This is the lower half of a tabletop air-pump box; it carries the pump, the valves and three panel fittings. We need 20,000 a year, for rooms of 5 to 40 °C. Positions are in mm from the box's centre at table level: x right, y rear, z up.

- Upper shell: meets it at z 33, 200 x 143, corners 6.5; its rebate begins 1.15 inside the outer face and is 2.7 deep. Four 2.9 screws go up into it at (±89, ±60.5).
- Four stick-on feet, 10 across, 3 thick.
- Pump, 188 g: crank case x -79 to -49, underside z 7.4 on a 2 mm pad. A foam pad 12 high, 10 wide and 2 thick when squeezed also goes at each end of the case in x, centred at z 15.4. Motor axis y 39, z 23.4, in a soft sleeve, 33.8 across when fitted, round x -25. Clamp screws at (-25, 15.5) and (-25, 62.5), seat z 20.4.
- Valve plates: seats z 23.9, screws at (36.5, -14), (36.5, -2), (-89, -15), (-77, -15).
- M12 fittings at z 16: front x -24 and 25, rear x 68.
- Knocks of 30 g. Air and the buzzer's sound, from (69, -7), must pass.

Most of this shell is seats at set heights, so I mould it in ABS as one open tub that leaves the tool upward. Walls are 2.4 mm with 1.5° of draft. A lip 1.1 mm thick and 2.4 mm high enters the upper shell's rebate with 0.15 mm of play.

The case screws sit in wells, under 2.4 mm roofs just below the joint, so 13 mm screws reach the upper shell. Two ribs, 16 mm apart, cradle the sleeve.

A 30 g knock along the motor makes 0.188 x 9.81 x 30 = 55 N. A rib at each end of the crank case takes it, 16 mm high with two gussets. With the load 10 mm up, its root sees about 7 MPa, far below what ABS bears.

Seven slots in the floor let the pump breathe, and three pass the buzzer's sound. The three 12.2 mm ports are drilled afterwards, since moulding them would need side slides.

The part in FreeCAD (millimetres):

```python
"""Bottom shell."""

import math
import FreeCAD as App
import Part
from FreeCAD import Vector

X, Z = Vector(1, 0, 0), Vector(0, 0, 1)
HOST_W = 200
HOST_D = 143
HOST_CORNER = 6.5
HOST_EDGE = 3
WALL, DRAFT, FOOT_H, SPLIT = 2.4, 1.5, 3, 33
FLOOR = FOOT_H + WALL
LIP_W = 1.1
LIP_H = 2.4
POSTS = [(x, y) for x in (-89, 89) for y in (-60.5, 60.5)]
BOSS_D, PILOT_D, CLEAR_D, TOWER_D, TOWER_BORE, TOWER_ROOF = 6.2, 2.3, 3.3, 10, 6.4, 2.4
VENTS, VENT_AT, VENT_PITCH, VENT_L, VENT_W = 7, (44, -56), 5, 14, 2
BUZZER_AT, SOUND_SLOTS = (69, -7), 3
PORT_HOLE, COUPLING_X, SOCKET_X, JACK_X, PORT_Z = 12.2, -24, 25, 68, 16
PAD_SQUEEZED = 2
CRANK_W = 32
CRANK_DEEP = 30
PUMP_AT = (-49, 39, FLOOR + PAD_SQUEEZED + CRANK_W / 2)  # the motor's axis, on the crank case
PORT_OUT = 31
PORT_SPAN = 14
AIR_Z, PORT_Y = PUMP_AT[2] - PORT_SPAN / 2, PUMP_AT[1] - PORT_OUT
SLEEVE_D = 33
SLEEVE_L = 24
SLEEVE_X = -25
CLAMP_SPAN = 47
CLAMP_DROP = 3
CLAMP_SEAT = PUMP_AT[2] - CLAMP_DROP
CLAMP_BOSSES = [(SLEEVE_X, PUMP_AT[1] + way * CLAMP_SPAN / 2) for way in (-1, 1)]
RIB_T, CRADLE_H = 1.5, 11
RIB_DRAFT = 0.6
STOP_W = 10
STOP_H = 16
STOP_GUSSET = 10
STOPS = [
    App.Placement(
        Vector(PUMP_AT[0] - CRANK_DEEP / 2 + way * (CRANK_DEEP / 2 + PAD_SQUEEZED), y, FLOOR),
        App.Rotation(Z, 90 - 90 * way),
    )
    for way, y in ((-1, 33), (1, 18.5))
]  # X points away from the pump
COIL_L = 22
COIL_H = 15
NOSE_L = 10
COMMON_Y = COIL_L / 2 + NOSE_L / 2
SUCTION_X, PRESSURE_X, VALVE_Y = 15, 58, PORT_Y - COMMON_Y
PLATE_SPAN = 12
PLATE_AT = ((SUCTION_X + PRESSURE_X) / 2, VALVE_Y, AIR_Z + COIL_H / 2)
PLATE_BOSSES = [(PLATE_AT[0], VALVE_Y + way * PLATE_SPAN / 2) for way in (-1, 1)]
MAIN_Y = -41
VENT_X = -83
VENT_REACH = 26
VENT_BOSSES = [(VENT_X + way * PLATE_SPAN / 2, MAIN_Y + VENT_REACH) for way in (-1, 1)]
LEAD_IN = 0.3


def outline(inset, z):
    """The host's rounded rectangle, moved inwards by inset, at height z."""
    x, y, r = HOST_W / 2 - inset, HOST_D / 2 - inset, HOST_CORNER - inset
    cx, cy = x - r, y - r
    return Part.Wire([
        Part.makeLine(Vector(x, -cy, z), Vector(x, cy, z)),
        Part.makeCircle(r, Vector(cx, cy, z), Z, 0, 90),
        Part.makeLine(Vector(cx, y, z), Vector(-cx, y, z)),
        Part.makeCircle(r, Vector(-cx, cy, z), Z, 90, 180),
        Part.makeLine(Vector(-x, cy, z), Vector(-x, -cy, z)),
        Part.makeCircle(r, Vector(-cx, -cy, z), Z, 180, 270),
        Part.makeLine(Vector(-cx, -y, z), Vector(cx, -y, z)),
        Part.makeCircle(r, Vector(cx, -cy, z), Z, 270, 360),
    ])


def rectangle(x1, x2, y1, y2, z):
    return Part.makePolygon([
        Vector(x1, y1, z), Vector(x2, y1, z), Vector(x2, y2, z), Vector(x1, y2, z), Vector(x1, y1, z)
    ])


def loft(bottom, top):
    return Part.makeLoft([bottom, top], True, True)


def tub(inset, to_z):
    """The drafted box from the split line to to_z, with its far edge rounded."""
    lean = (SPLIT - to_z) * math.tan(math.radians(DRAFT))
    body = loft(outline(inset + lean, to_z), outline(inset, SPLIT))
    far_edge = [e for e in body.Edges if abs(e.CenterOfMass.z - to_z) < 0.01]
    return body.makeFillet(max(HOST_EDGE - inset, 1), far_edge)


def lip_block(inset, height):
    lean = height * math.tan(math.radians(DRAFT))
    return loft(outline(inset, SPLIT), outline(inset + lean, SPLIT + height))


def boss(z_root, z_tip, d=BOSS_D, pilot=PILOT_D):
    """A screw boss, drafted from its root, with a pilot hole and a lead-in."""
    lean = (z_tip - z_root) * math.tan(math.radians(RIB_DRAFT))
    profile = [
        (pilot / 2 - lean / 2, z_root),
        (d / 2 + lean, z_root),
        (d / 2, z_tip),
        (pilot / 2 + lean / 2 + LEAD_IN, z_tip),
        (pilot / 2 + lean / 2, z_tip - LEAD_IN),
    ]
    points = [Vector(r, 0, z) for r, z in profile]
    face = Part.Face(Part.makePolygon(points + points[:1]))
    return face.revolve(Vector(0, 0, 0), Z, 360)


def wall_port(x, way):
    """On the outside of the front (-1) or rear (1) wall, with Z pointing out and Y up."""
    y = HOST_D / 2 - (SPLIT - PORT_Z) * math.tan(math.radians(DRAFT))
    return App.Placement(
        Vector(x, way * y, PORT_Z), App.Rotation(Z, 90 + 90 * way) * App.Rotation(X, 90 + DRAFT)
    )


PORTS = [wall_port(COUPLING_X, -1), wall_port(SOCKET_X, -1), wall_port(JACK_X, 1)]
TOWER_LEAN = (SPLIT - FOOT_H) * math.tan(math.radians(RIB_DRAFT))


def screw_wells():
    return [
        Part.makeCone(
            TOWER_BORE / 2 + TOWER_LEAN, TOWER_BORE / 2, SPLIT - TOWER_ROOF - FOOT_H, Vector(x, y, FOOT_H)
        )
        for x, y in POSTS
    ]


def pump_stop():
    """A rib with two gussets behind it, which takes a knock along the motor's axis."""
    lean = STOP_H * math.tan(math.radians(RIB_DRAFT))
    length, half = RIB_T + STOP_GUSSET, STOP_W / 2
    stop = loft(
        rectangle(0, length, -half, half, 0),
        rectangle(lean, length - lean, -half + lean, half - lean, STOP_H),
    )

    # the gap between the gussets widens upwards, round its two inner corners
    gap, end = half - RIB_T, length + 1
    foot = rectangle(RIB_T, end, -gap, gap, 0)
    channel = loft(foot, rectangle(RIB_T - lean, end, -gap, gap, STOP_H))
    sides = loft(foot, rectangle(RIB_T, end, -gap - lean, gap + lean, STOP_H))
    corners = []
    for y, angle in ((gap, 90), (-gap, 180)):
        at = Vector(RIB_T, y, 0)
        corners.append(Part.makeCone(0, lean, STOP_H, at, Z, 90).rotated(at, Z, angle))
    stop = stop.cut(channel.multiFuse([sides] + corners))

    slope = Part.Face(Part.makePolygon([
        Vector(RIB_T + 1, -STOP_W, STOP_H),
        Vector(length, -STOP_W, RIB_T),
        Vector(length, -STOP_W, STOP_H),
        Vector(RIB_T + 1, -STOP_W, STOP_H),
    ]))
    return stop.cut(slope.extrude(Vector(0, 2 * STOP_W, 0))).removeSplitter()


def slot(x, y):
    """A vent slot through the floor, along Y."""
    r, reach = VENT_W / 2, (VENT_L - VENT_W) / 2
    wire = Part.Wire([
        Part.makeLine(Vector(x + r, y - reach, FOOT_H), Vector(x + r, y + reach, FOOT_H)),
        Part.makeCircle(r, Vector(x, y + reach, FOOT_H), Z, 0, 180),
        Part.makeLine(Vector(x - r, y + reach, FOOT_H), Vector(x - r, y - reach, FOOT_H)),
        Part.makeCircle(r, Vector(x, y - reach, FOOT_H), Z, 180, 360),
    ])
    return Part.Face(wire).extrude(Vector(0, 0, WALL))


drilled = True

shell = tub(0, FOOT_H).fuse(lip_block(WALL - LIP_W, LIP_H)).removeSplitter()
shell = shell.cut(tub(WALL, FLOOR))
shell = shell.cut(Part.Face(outline(WALL, SPLIT)).extrude(Vector(0, 0, LIP_H)))

towers = [
    Part.makeCone(TOWER_D / 2 + TOWER_LEAN, TOWER_D / 2, SPLIT - FLOOR, Vector(x, y, FLOOR)) for x, y in POSTS
]
shell = shell.multiFuse(towers).removeSplitter()
for x, y in POSTS:
    shell = shell.cut(Part.makeCylinder(CLEAR_D / 2, SPLIT, Vector(x, y, FLOOR)))
for well in screw_wells():
    shell = shell.cut(well)

fittings = [pump_stop().transformed(place.toMatrix()) for place in STOPS]

# the pump's cradle
sleeve = Part.makeCylinder(SLEEVE_D / 2, SLEEVE_L, Vector(SLEEVE_X - SLEEVE_L / 2, *PUMP_AT[1:]), X)
rib_lean = CRADLE_H * math.tan(math.radians(RIB_DRAFT))
for way in (-1, 1):
    x, y = SLEEVE_X + way * SLEEVE_L / 3, PUMP_AT[1]
    dx, dy = RIB_T / 2, (SLEEVE_D + 2) / 2
    rib = loft(
        rectangle(x - dx, x + dx, y - dy, y + dy, FLOOR),
        rectangle(
            x - dx + rib_lean, x + dx - rib_lean, y - dy + rib_lean, y + dy - rib_lean, FLOOR + CRADLE_H
        ),
    )
    fittings.append(rib.cut(sleeve))

for x, y in CLAMP_BOSSES:
    fittings.append(boss(FLOOR, CLAMP_SEAT).translated(Vector(x, y, 0)))
for x, y in PLATE_BOSSES + VENT_BOSSES:
    fittings.append(boss(FLOOR, PLATE_AT[2]).translated(Vector(x, y, 0)))
shell = shell.multiFuse(fittings).removeSplitter()

# the pump breathes and the buzzer sounds through these
for (x, y), count in ((VENT_AT, VENTS), ((BUZZER_AT[0] + VENT_PITCH, BUZZER_AT[1]), SOUND_SLOTS)):
    for i in range(count):
        shell = shell.cut(slot(x + (i - (count - 1) / 2) * VENT_PITCH, y))

if drilled:
    for port in PORTS:
        hole = Part.makeCylinder(PORT_HOLE / 2, 3 * WALL, Vector(0, 0, -1.5 * WALL))
        shell = shell.cut(hole.transformed(port.toMatrix()))

result = shell.removeSplitter()
Part.show(result)
```
